Two upright walls carry a camera arm's turning base on a seabed crawler, and must take up to 647 N m of tilt in any direction, and up to 647 N m of twist about the turning axis, in sea water. From the turning axis at the top of the base plate, with x forward, each wall's middle lies 110 mm to the side, the base plate has M6 screws at x = 70, −20 and −110, the top plate's underside is 182 mm up with M6 screws at x = −75, 0 and 75, a brace with 6.6 mm holes 25 and 105 mm up meets the front edge at x = 95, and a bracket on the outer face has 11 mm holes at x = −112, 98 and 148 mm up. An actuator 185 mm across fills the middle, and four walls are needed a year.

All the joints meet edges or faces of one flat plate, so I laser-cut it from 12 mm 6061 and tap it in a jig. It is 225 mm long and 182 mm high.

The thickness comes from the edges. An M6 thread in a 12 mm edge keeps 3 mm of metal on each side. There are three threads below, three above and two in front. Strength isn't the limit: half of 647 N m, bending the plate in its own plane, makes about 3 MPa. Tilted sideways, the two walls pull and push with 647 / 0.22 = 2.9 kN, or 1 kN a foot screw. The twist is harder on them: it pushes one wall forward and the other back with the same 2.9 kN, 182 mm up. That is 535 N m in the plate's own plane, so about 5 MPa, and about 2 kN on the worst foot screw. Tilt and twist can peak together, which makes about 9 MPa and nearly 4 kN, still only a third of what an A4-80 M6 yields at.

For the bracket the wall has two M10 threads right through. Nuts could be reached from behind, 18 mm in from the wall's back edge, but threads save the loose parts and a second spanner. Since the threads go through, the same wall serves left and right.

The part in build123d (millimetres):

```python
"""Pedestal wall. x is forward from the turning axis, y is up from the base plate's underside, 12 mm below its top, and z runs through the wall's thickness."""

import math
from build123d import *

PITCH = {3: 0.5, 4: 0.7, 5: 0.8, 6: 1, 8: 1.25, 10: 1.5, 12: 1.75, 16: 2}
BASE_T = 12
WALL_T = 12
WALL_FRONT = 95
WALL_BACK = -130
PEDESTAL_H = 204
MOUNT_T = 10
WALL_FEET, TOP_SCREWS = (70, -20, -110), (-75, 0, 75)
BUTTRESS_SCREWS = (25, 105)
BRACKET_SCREWS = ((-112, 160), (-112, 110))
UP = (0, 0, 1)
EAST = (1, 0, 0)
NORTH = (0, 1, 0)
SOUTH = (0, -1, 0)
BELOW = (Align.CENTER, Align.CENTER, Align.MAX)


def level(spots, z):
    return [(x, y, z) for x, y in spots]


def outline(*points, plane=Plane.XY):
    """A polygon; a third number rounds that corner."""
    with BuildSketch(plane) as sketch:
        with BuildLine():
            Polyline(*[p[:2] for p in points], close=True)
        make_face()
        for x, y, radius in (p for p in points if len(p) > 2):
            fillet(sketch.vertices().sort_by_distance((x, y, 0))[0], radius)
    return sketch.sketch


def drill(spots, out, d, depth):
    """Holes into a face that looks along out."""
    with Locations(*[Plane(spot, z_dir=out) for spot in spots]):
        Cylinder(d / 2, depth, align=BELOW, mode=Mode.SUBTRACT)


def tap(spots, out, m, engaged):
    """Blind threads, with run-out beyond the screw's tip."""
    drill(spots, out, m, math.ceil(engaged + 3.5 * PITCH[m]))


top = PEDESTAL_H - MOUNT_T
with BuildPart() as wall:
    extrude(outline((WALL_BACK, BASE_T), (WALL_FRONT, BASE_T), (WALL_FRONT, top), (WALL_BACK, top, 12)), WALL_T, UP)
    tap([(x, top, WALL_T / 2) for x in TOP_SCREWS], NORTH, 6, 15)
    drill(level(BRACKET_SCREWS, WALL_T), UP, 10, WALL_T)
    tap([(x, BASE_T, WALL_T / 2) for x in WALL_FEET], SOUTH, 6, 13)
    tap([(WALL_FRONT, BASE_T + y, WALL_T / 2) for y in BUTTRESS_SCREWS], EAST, 6, 13)

result = wall.part
```
